In a slow bearing, 36 steel balls of 16 mm run on a 232 mm circle and must be kept evenly apart, and filled row and all should be lifted in as one unit. With heights from the ball centres, the inner raceway measures 215.8 mm below the balls and rises to a 230 mm shoulder at 8 above; the outer one has a 236 mm shoulder at 8 below and opens to 252 mm above, and a lip of 226.6 mm bore lies from 9.5 below. Other parts begin at 12 above and 12 below. The balls carry the load, the separator only their drag, in oil at up to 80 °C, and 6,000 a year are needed.

The free space between the raceways is a slanting gap, low on the inside and high on the outside. The cage is therefore a cone with a 4 mm wall, leaning 33 degrees through the ball centres, from 9 mm below them to 10 above.

Drag loads are small and the balls must snap in, so the cage is moulded in PA6-GF30, which springs enough and stands the oil. Pockets are 16.2 mm wide and close to 15.7 at both faces of the wall; a ball clicks in and stays while the row is handled. The balls are 20.2 mm apart, which leaves bars about 4 mm wide between pockets.

The pockets open along the axis. Two mould halves can then shut on each other inside them, and 36 slides are saved. The bore of 217.6 mm clears the inner raceway by 0.9 mm.

The part in build123d (millimetres):

```python
"""Ball cage."""

from build123d import *

BALLS, BALL_D, BALL_CIRCLE = 36, 16, 232
CAGE_BORE, CAGE_D, CAGE_LOW, CAGE_HIGH = 217.6, 247.6, -9, 10  # heights from the ball centres
CAGE_WALL, CAGE_LEAN, POCKET = 4, 33, 16.2  # each pocket closes to 15.7 at both faces of the wall, and the ball snaps in

# A cone between the two raceways; the pockets open along the axis, so that a two-part mould draws them, and their bars wrap the balls
with BuildPart() as pocket:
    Cylinder(POCKET / 2, 4 * BALL_D)
    Box(4 * BALL_D, 2 * BALL_D, POCKET, rotation=(0, CAGE_LEAN, 0), mode=Mode.INTERSECT)
with BuildPart() as cage:
    with BuildSketch(Plane.XZ):
        with Locations((BALL_CIRCLE / 2, 0)):
            Rectangle(CAGE_WALL, 2 * BALL_D, rotation=-CAGE_LEAN)
        with Locations((CAGE_BORE / 2, CAGE_LOW)):
            Rectangle((CAGE_D - CAGE_BORE) / 2, CAGE_HIGH - CAGE_LOW, align=Align.MIN, mode=Mode.INTERSECT)
    revolve(axis=Axis.Z)
    with PolarLocations(BALL_CIRCLE / 2, BALLS, start_angle=180 / BALLS):
        add(pocket.part, mode=Mode.SUBTRACT)

result = cage.part
```
